Two identical bearings guide a servo's output, so 400,000 are needed a year. One sits in a moulded case and carries a 5.97 mm journal of PBT-GF30; the other sits in a moulded gear wheel and runs on a fixed 5.94 mm journal of PA6-GF30, which swells when damp. Each housing can be bored to suit and has room for 10 mm across and 1.6 mm along the axis. The radial load reaches 120 N at a sliding speed of 0.02 m/s, swinging to and fro in grease.

Glass-filled journals running straight in glass-filled housings would wear each other, so a metal ring goes between them. Phosphor bronze runs well in grease at this slow swing. The pressure is 120 / (6 × 1.35) = 15 MPa over the length beyond the bore's chamfer.

- The bore is 6.00 mm. It gives the PBT journal 0.03 mm of play and the nylon one 0.06 mm, which leaves room for swelling.
- The ring is 9 mm outside and 1.5 mm long. Its 1.5 mm wall stays round when pressed into plastic.
- There is no flange, so one part serves both places.
- Bore, outside and one face are turned in one holding, which keeps them true to each other. Chamfers of 0.15 mm lead the ring into its seat and the journal into the bore.

The model, in build123d:

```python
"""Bush."""

import math
from build123d import *

PIN_LEAD_IN = 0.15
SHAFT_BORE = 6
BUSH_D = 9
BUSH_L = 1.5
BUSH_CHAMFER = 0.15
ON_FLOOR = (Align.CENTER, Align.CENTER, Align.MIN)


def half_section(points, x=0, y=0):
    """Points (radius, z), or (radius, z, fillet), to be revolved about the upright at x, y."""
    with BuildSketch(Plane((x, y, 0), x_dir=(1, 0, 0), z_dir=(0, -1, 0))) as section:
        Polygon(*[point[:2] for point in points], align=None)
        for r, z, radius in (point for point in points if len(point) == 3):
            fillet(section.vertices().sort_by_distance((r, z))[0], radius)
    return section.sketch


def blind_hole(d, mouth_z, floor_z, x=0, y=0, lead_in=PIN_LEAD_IN, slope=0):
    """Half section of a hole with a chamfered mouth."""
    way, r = math.copysign(1, floor_z - mouth_z), d / 2
    wide = r + slope * abs(floor_z - mouth_z)
    return half_section([(0, mouth_z), (wide + lead_in, mouth_z), (wide, mouth_z + way * lead_in), (r, floor_z), (0, floor_z)], x, y)


with BuildPart() as bush:
    Cylinder(BUSH_D / 2, BUSH_L, align=ON_FLOOR)
    chamfer(bush.edges().filter_by(GeomType.CIRCLE), BUSH_CHAMFER)
    revolve(blind_hole(SHAFT_BORE, 0, BUSH_L, lead_in=BUSH_CHAMFER), Axis.Z, mode=Mode.SUBTRACT)

result = bush.part
```
